A NEMA 11 stepper drives a strain wave reducer directly below it. Design the piece that carries the motor and centres it over the reducer. The motor and this piece are joined first and lowered in together.

Datum: the common axis; z = 0 on the seat's shoulder.

- Seat below: bore 39 mm with a flat shoulder from 30 to 39 mm; four M2 threads on a 34 mm circle, at 15° and every 90°, reached from above.
- Motor above: 28 mm square, sides along 0° and 90°; pilot 21.99 mm across, ground true to the shaft, and 2 mm high; four M2.5 threads on a 23 mm square, 4 mm deep.
- The reducer's 8.3 mm hub rises to z 0.6 in the middle.
- Motor axis true to the seat within about 0.01 mm per fit.
- Loads: 0.06 N m and a 110 g motor.
- Make 120 a year.

Two round fits on one axis call for a lathe. The plate is a 6061 disc, 38.99 mm across for the 39 mm seat, with a 22 mm bore for the motor's pilot. That bore also clears the reducer's hub.

Three millimetres of thickness takes the whole 2 mm pilot and still leaves depth for countersinks. Those are needed: the motor's screws lie 16.3 mm from the axis, right over the seat's shoulder, and any head standing proud would lift the plate off it. M2.5 x 6 countersunk screws from below sit flush and reach 3 mm into the motor.

The four M2 screws come down from above beside the motor. At 15° on the 34 mm circle they stand 2.4 mm outside its flank, and a 3.8 mm head clears it by 0.5 mm. They can therefore be tightened with the motor already on.

The loads are slight; position governs everything here.

The part in FreeCAD (millimetres):

```python
"""Motor plate."""

import math
import FreeCAD as App
import Part
from FreeCAD import Vector

PILOT_FIT = 0.01  # what the plate's rim is under the seat's bore; it is finished to the gauge
LEAD_IN = 0.5
MOTOR_PLATE_D, MOTOR_PLATE_T = 39, 3
NEMA_PITCH = 23
NEMA_PILOT = 22
UP = Vector(0, 0, 1)


def polar(r, angle):
    return r * math.cos(math.radians(angle)), r * math.sin(math.radians(angle))


def ring(d, angles):
    return [polar(d / 2, a) for a in angles]


def evenly(count, first=0):
    return [first + k * 360 / count for k in range(count)]


CLEAR = {2: 2.4, 2.5: 2.9}
SQUARE = [(1, 1), (-1, 1), (-1, -1), (1, -1)]
HUB_MOTOR_SCREW_D = 2.5
HUB_MOTOR_SEATS = [(a * NEMA_PITCH / 2, b * NEMA_PITCH / 2) for a, b in SQUARE]
MOTOR_PLATE_SCREW_D = 2
MOTOR_PLATE_SEATS = ring(34, evenly(4, 15))


def clear_hole(d, x, y):
    """A clearance hole right through the plate."""
    return Part.makeCylinder(CLEAR[d] / 2, MOTOR_PLATE_T + 2, Vector(x, y, -1), UP)


def countersink(d, x, y):
    """The seat of a sunk head, open at the plate's underside."""
    return Part.makeCone(1.12 * d, d / 2, 0.62 * d, Vector(x, y, 0), UP)


def section(points):
    """Half of a turned piece, from (radius, height) points."""
    corners = [Vector(r, 0, z) for r, z in points]
    return Part.Face(Part.makePolygon(corners + corners[:1]))


def shaft_end(d, z, way):
    """A chamfered end at height z, in the order that rises; way is 1 at the top."""
    return [(d / 2, z - way * LEAD_IN), (d / 2 - LEAD_IN, z)][::way]


MOTOR_PLATE_PROFILE = [
    (NEMA_PILOT / 2, 0),
    *shaft_end(MOTOR_PLATE_D - PILOT_FIT, 0, -1),
    ((MOTOR_PLATE_D - PILOT_FIT) / 2, MOTOR_PLATE_T),
    (NEMA_PILOT / 2 + 0.3, MOTOR_PLATE_T),
    (NEMA_PILOT / 2, MOTOR_PLATE_T - 0.3),
]

plate = section(MOTOR_PLATE_PROFILE).revolve(Vector(0, 0, 0), UP, 360)
for x, y in HUB_MOTOR_SEATS:
    plate = plate.cut(clear_hole(HUB_MOTOR_SCREW_D, x, y))
    plate = plate.cut(countersink(HUB_MOTOR_SCREW_D, x, y))
for x, y in MOTOR_PLATE_SEATS:
    plate = plate.cut(clear_hole(MOTOR_PLATE_SCREW_D, x, y))

result = plate.removeSplitter()
Part.show(result)
```
